A counterweight rod helps to lift the stencil frame of a bench printer, and this piece joins the rod to the hinge shaft so that the operator can reset the rod's angle for each frame and then lock it. The shaft is round and 9.96 mm across; measured from its axis, the rod, also 9.96 mm across at its foot, starts 12 mm out and stands square to the shaft, and everything but the rod must stay within 40 mm of the axis to turn past clamp and deck. With the rod level, its own 0.14 kg and a 0.36 kg weight 213 mm out twist the joint with 0.9 N m; 600 are needed a year.

The angle must be free to choose, so the joint grips the round shaft by friction. One M8 set screw does it: 0.9 N m on a 10 mm shaft with friction of 0.15 on both sides needs 0.9 / (2 × 0.15 × 0.005) = 600 N, which the screw gives at about 1 N m.

The block is a 25 mm square of S235, 41 mm long, milled and zinc plated. Beside the 10 mm shaft bore the walls are 7.5 mm, enough for six turns of M8. Steel keeps that thread sound though it is slackened for every new frame.

The rod's socket is 20 mm deep, twice its diameter, so that the rod stands firm, and 7 mm of steel remains between socket and shaft bore. An M4 screw 14 mm above the rod's foot holds it. Both screws enter from the same face, so one spot gives access to both.

The farthest corner is 34.4 mm from the axis, inside the 40 allowed.

The model, in FreeCAD:

```python
"""Root block."""

import FreeCAD as App
import Part
from FreeCAD import Vector

M4 = 4
M8 = 8
SHAFT_D = 10
ROD_D = 10
ROD_FOOT = 12
ROOT_W, ROOT_BOTTOM, ROOT_TOP, ROOT_SCREW_Z = 25, -9, 32, 26

block = Part.makeBox(ROOT_W, ROOT_W, ROOT_TOP - ROOT_BOTTOM,
                     Vector(-ROOT_W / 2, -ROOT_W / 2, ROOT_BOTTOM))
block = block.cut(Part.makeCylinder(ROD_D / 2, ROOT_TOP - ROD_FOOT, Vector(0, 0, ROD_FOOT)))
block = block.cut(Part.makeCylinder(SHAFT_D / 2, 2 * ROOT_W, Vector(0, -ROOT_W, 0), Vector(0, 1, 0)))
for z, d in ((0, M8), (ROOT_SCREW_Z, M4)):
    block = block.cut(Part.makeCylinder(d / 2, ROOT_W / 2, Vector(-ROOT_W / 2, 0, z), Vector(1, 0, 0)))

result = block
Part.show(result)
```
